Two trailing castors carry the nose of an 11.3 kg robotic mower. The fork links the castor's wheel to its swivelling spindle.

Datum: the swivel axis, with z = 0 on the ground and x forward.

- Wheel: 80 diameter, 24 wide, on an M8 bolt at x -26, z 40. A 2.5 spacer stands on each side of it, and the bolt must clamp the stack.
- Spindle: M6 thread from above. Its thrust washer, 12 in diameter, bears on the fork at z 86.5; a nut 10 across flats and 5.2 high sits underneath.
- The fork must turn freely through 360 degrees and stay within the wheel's own sweep of 66 radius.
- Worst load: the whole weight, 111 N, on one castor.
- Mud, wet grass, fertiliser.
- Quantity: 20,000 a year.

At 20,000 a year a progressive die pays, and one strip of 2.5 mm DC01 gives bridge and both legs without a weld. Zinc plating follows, so the cut edges are covered too.

The legs stand 29 mm apart inside, exactly wheel and spacers, so the bolt clamps the stack without bending them. They lean back from the 32 mm wide bridge to the axle, 26 mm behind the swivel, and end in an 11 mm radius round an 8.2 mm hole.

The bridge's underside is at z 84. That leaves more than 3 mm between the spindle's nut and the wheel.

With 111 N on one castor, the trail twists each half of the bridge with 111 × 26 / 2 = 1,440 N mm. On a 32 × 2.5 mm section this makes 22 MPa, far below the steel's yield. The inner bend radius equals the thickness, which this soft steel folds without cracking.

CAD program (FreeCAD, mm):

```python
"""Castor fork."""

import math
import FreeCAD as App
import Part
from FreeCAD import Vector

B608 = (8, 22, 7)
TRAIL = 26
CASTOR_R = 40
CASTOR_W = 24
FORK_T = 2.5
FORK_Z = 84
FORK_W = 32
FORK_EYE = 11
SHORT_SPACER = 2.5
FORK_HOLE = 6.2


def polar(r, degrees):
    return r * math.cos(math.radians(degrees)), r * math.sin(math.radians(degrees))


FORK_INSIDE = CASTOR_W / 2 + SHORT_SPACER
FORK_DROP = FORK_Z - FORK_T - CASTOR_R  # from the end of the bend down to the axle


def fork_leg():
    """One leg as (x, distance down from the bend) corners; its end is an arc about the axle."""
    (xa, da), (xb, db) = (polar(FORK_EYE, a) for a in (38, 213))
    return [(FORK_W / 2, 0), (FORK_W / 2, 6), (xa - TRAIL, FORK_DROP + da), (xb - TRAIL, FORK_DROP + db), (-FORK_W / 2, 6), (-FORK_W / 2, 0)]


knee = FORK_Z - FORK_T
bend_y = FORK_INSIDE - FORK_T  # centre of both bend radii


def bend_point(side, r, degrees):
    """A point on the bend at one side (-1 or 1), at the fork's rear end."""
    dy, dz = polar(r, degrees)
    return Vector(-FORK_W / 2, side * (bend_y + dy), knee + dz)


def bend_arc(side, r, start, end):
    return Part.Arc(*[bend_point(side, r, a) for a in (start, 45, end)]).toShape()


outer_r = 2 * FORK_T
inner_r = FORK_T
top = Part.Face(Part.Wire([
    bend_arc(-1, outer_r, 0, 90),
    Part.LineSegment(bend_point(-1, outer_r, 90), bend_point(1, outer_r, 90)).toShape(),
    bend_arc(1, outer_r, 90, 0),
    Part.LineSegment(bend_point(1, outer_r, 0), bend_point(1, inner_r, 0)).toShape(),
    bend_arc(1, inner_r, 0, 90),
    Part.LineSegment(bend_point(1, inner_r, 90), bend_point(-1, inner_r, 90)).toShape(),
    bend_arc(-1, inner_r, 90, 0),
    Part.LineSegment(bend_point(-1, inner_r, 0), bend_point(-1, outer_r, 0)).toShape(),
])).extrude(Vector(FORK_W, 0, 0))

legs = []
for y in (-FORK_INSIDE - FORK_T, FORK_INSIDE):
    leg = [Vector(x, y, knee - down) for x, down in fork_leg()]
    sides = Part.makePolygon(leg[3:] + leg[:3])
    end = Part.Arc(leg[2], Vector(-TRAIL, y, CASTOR_R - FORK_EYE), leg[3]).toShape()
    plate = Part.Face(Part.Wire(sides.Edges + [end])).extrude(Vector(0, FORK_T, 0))
    axle_hole = Part.makeCylinder(B608[0] / 2 + 0.1, FORK_T, Vector(-TRAIL, y, CASTOR_R), Vector(0, 1, 0))
    legs.append(plate.cut(axle_hole))

fork = top.multiFuse(legs).removeSplitter()
fork = fork.cut(Part.makeCylinder(FORK_HOLE / 2, FORK_T, Vector(0, 0, FORK_Z)))

result = fork
Part.show(result)
```
